Design the part that presses one copper wire, 0.2 to 4 mm², against a copper tongue in a terminal block, and holds a 4 mm² wire against a 60 N pull without leaning on plastic for its force. The tongue is 1 mm thick and 3.3 mm wide. From its face away from the wire (x = 0) and the copper floor (z = 0), it can be gripped at z = 8 to 9, where it leans 8 degrees toward the wire. A plastic post of 2.5 mm diameter stands at x = 2.2, z = 1.9; from it a 1.5 mm rib rises to a round head of 1.9 mm diameter at z = 6.9. On the wire's side a 1 mm copper web stands along one side of the room. Its top slopes from z = 7.7 at x = -1.8 to z = 7.1 at x = -5.3, and the opened clamp may slide on it; the room ends there at x = -7.2. The room is 5.4 mm wide and 9.7 mm high and ends at x = 7, where a 3.5 x 0.5 mm screwdriver blade comes down to open the clamp with under 60 N. A round-sided gauge of 3.6 mm across the width by 3.1 mm must then pass on the tongue's far side. It sees up to 105 °C and vibration; 4,000,000 are needed a year.

To keep plastic out of the force path, the spring grips the tongue from both sides. It is one loop: a leg bears on the near face, a bow runs round the post, and the other end comes back over the top with a window that pulls the wire against the far face.

I stamp it from 0.32 mm stainless spring steel 301 and form it on a multi-slide. The bow's inner radius is 1.7 mm as finished and 1.6 mm on the tongue, five times the thickness. The window is 3.7 mm wide and 4.5 mm long; less the tongue and some slope it opens about 3.2 mm. The strip is 4.7 mm wide, so 0.5 mm stays on each side. The 60 N hold depends on how well the window's edge bites, and must be tested.

The leg touches the tongue only with a narrow bent toe, so it flexes too. A tapered slot evens its stress and relieves the bow. The bow is still strained past yield the first time, so each spring is preset by one full squeeze. The program shows the finished spring, free and after its preset. Made to the shape in which it sits, it would touch the tongue but not press on it. So the finished bow stands 10 degrees more open: it turns 152 degrees, against 162 on the tongue, with the same length of strip, and the empty window then shuts with about 5.5 N.

The part in OpenSCAD (millimetres):

```openscad
// Clamp spring, drawn as finished: free, after its preset. BOW_PRELOAD = 0 shows it as it sits on its tongue.
// x is the brief's, y = 0 is the middle of the strip, and the copper floor lies at z = LEDGE_Z + BAR_T = 11.6.

$fn = 96;
eps = 0.01;

HEIGHT = 29;
BAR_T = 1;
BAR_Z = 10.3;
JOGGLE = 0.3;
LEDGE_Z = BAR_Z + JOGGLE;
NECK_W = 3.3;  // it fills the window
NECK_Z = 19.7;
SPRING_T = 0.32;
BOW_X = 2.2;
BOW_R = 1.6;  // on the tongue, as is BOW_TURN
BOW_TURN = 162;
BOW_PRELOAD = 10;  // the finished bow stands so many degrees more open than it sits
LEG_L = 5;
LEG_LEAN = 2 - BOW_PRELOAD;
SPRING_W = 4.7;
BOW_Z = LEDGE_Z + BAR_T + BOW_R + SPRING_T;
FREE_TURN = BOW_TURN - BOW_PRELOAD;
FREE_R = (BOW_R + SPRING_T / 2) * BOW_TURN / FREE_TURN - SPRING_T / 2;  // keeps the bow's length of strip
FREE_CENTRE = [BOW_X, BOW_Z] + (FREE_R - BOW_R) * way(FREE_TURN - LEG_LEAN);  // leaves back and window where they sit
LEG_END = FREE_CENTRE - (FREE_R + SPRING_T / 2) * way(-LEG_LEAN) + LEG_L * way(90 - LEG_LEAN);
LOOP = [[LEG_L, FREE_R, FREE_TURN], [1.7, 3, -20], [1.35, 2, 116], [1.7, 7, 27]];
TAIL_L = 2.7;
TAB_L = 0.7;
TOE_BEND = [0.1, BOW_R, 34];  // only the leg's narrow toe bears on the neck, so the leg flexes too
TOE_L = 0.45;
RELIEF = [[0.6, 1.65, 0.3], [4.6, 0.3, 0.25], [4.6, -0.3, 0.25], [0.6, -1.65, 0.3]];  // from the leg's end, across, radius
WINDOW_L = 4.5;  // opens 3.2, for gauge A4 (3.6 x 3.1) of IEC 60947-1: flexible 4 mm2
WINDOW_W = 3.7;
WINDOW_PLAY = 0.1;  // each side of the neck
WINDOW_R = 0.1;
WINDOW_SIDE = [[0, NECK_W / 2 + WINDOW_PLAY], [1, WINDOW_W / 2], [2.2, WINDOW_W / 2], [WINDOW_L, NECK_W / 2 + WINDOW_PLAY]];
WINDOW = concat(WINDOW_SIDE, [for (p = reversed(WINDOW_SIDE)) [p.x, -p.y]]);  // from the clamping edge
GRIP_X = -BAR_T - 0.1;  // where that edge rests on the leaning neck

function way(heading) = [cos(heading), sin(heading)];
function reversed(list) = [for (i = [len(list) - 1 : -1 : 0]) list[i]];

// Centre of the circle that rounds corner p between its neighbours a and b.
function round_centre(a, p, b, radius) =
    let (u = (a - p) / norm(a - p), v = (b - p) / norm(b - p))
    p + radius * (u + v) / abs(cross(u, v));

// Convex shape through corners [x, y, radius].
module outline(corners) {
    n = len(corners);
    points = [for (c = corners) [c.x, c.y]];
    hull()
        for (i = [0 : n - 1])
            translate(round_centre(points[(i + n - 1) % n], points[i], points[(i + 1) % n], corners[i][2]))
                circle(r = corners[i][2]);
}

// One side of bent strip, left of its middle line.
function strip_side(at, heading, bends, last, thickness, left, i = 0) =
    i == len(bends) ? [at, at + last * way(heading)] :
    let (
        angle = bends[i][2],
        turn = sign(angle),
        radius = bends[i][1] + thickness / 2 - turn * left,
        centre = at + bends[i][0] * way(heading) + turn * radius * way(heading + 90),
        steps = ceil(abs(angle) / 2)
    )
    concat(
        [at],
        [for (k = [0 : steps - 1]) centre - turn * radius * way(heading + 90 + angle * k / steps)],
        strip_side(centre - turn * radius * way(heading + 90 + angle), heading + angle,
                   bends, last, thickness, left, i + 1)
    );

// Edge view of bent strip from the middle of one end; bends are [flat before, inner radius, angle].
module strip(start, heading, bends, last, thickness) {
    across = thickness / 2 * way(heading + 90);
    polygon(concat(
        strip_side(start + across, heading, bends, last, thickness, thickness / 2),
        reversed(strip_side(start - across, heading, bends, last, thickness, -thickness / 2))
    ));
}

module tail_chamfers() {
    middle = strip_side(LEG_END, -90 - LEG_LEAN, LOOP, TAIL_L + TAB_L, SPRING_T, 0);
    tail_end = middle[len(middle) - 1];
    along = tail_end - middle[len(middle) - 2];
    translate([tail_end.x, 0, tail_end.y])
        rotate([0, -atan2(along.y, along.x), 0])
            linear_extrude(2 * SPRING_T, center = true)
                for (side = [0, 1])
                    mirror([0, side, 0])
                        polygon([
                            [-TAB_L - eps, SPRING_W / 2 + eps],
                            [eps, SPRING_W / 2 - TAB_L - eps],
                            [eps, SPRING_W / 2 + eps]
                        ]);
}

module spring() {
    difference() {
        rotate([90, 0, 0])
            linear_extrude(SPRING_W, center = true)
                strip(LEG_END, -90 - LEG_LEAN, LOOP, TAIL_L + TAB_L, SPRING_T);
        tail_chamfers();
        // window: one edge grips, the other ends the stroke
        translate([GRIP_X, 0, NECK_Z])
            linear_extrude(HEIGHT - NECK_Z)
                outline([for (corner = WINDOW) [corner.x, corner.y, WINDOW_R]]);
        translate([LEG_END.x, 0, LEG_END.y])
            rotate([0, 90 + LEG_LEAN, 0])
                linear_extrude(2 * SPRING_T, center = true)
                    outline(RELIEF);
    }
    // toe, rooted in the leg by eps
    rotate([90, 0, 0])
        linear_extrude(NECK_W, center = true)
            strip(LEG_END - eps * way(90 - LEG_LEAN), 90 - LEG_LEAN,
                  [TOE_BEND + [eps, 0, 0]], TOE_L, SPRING_T);
}

spring();
```
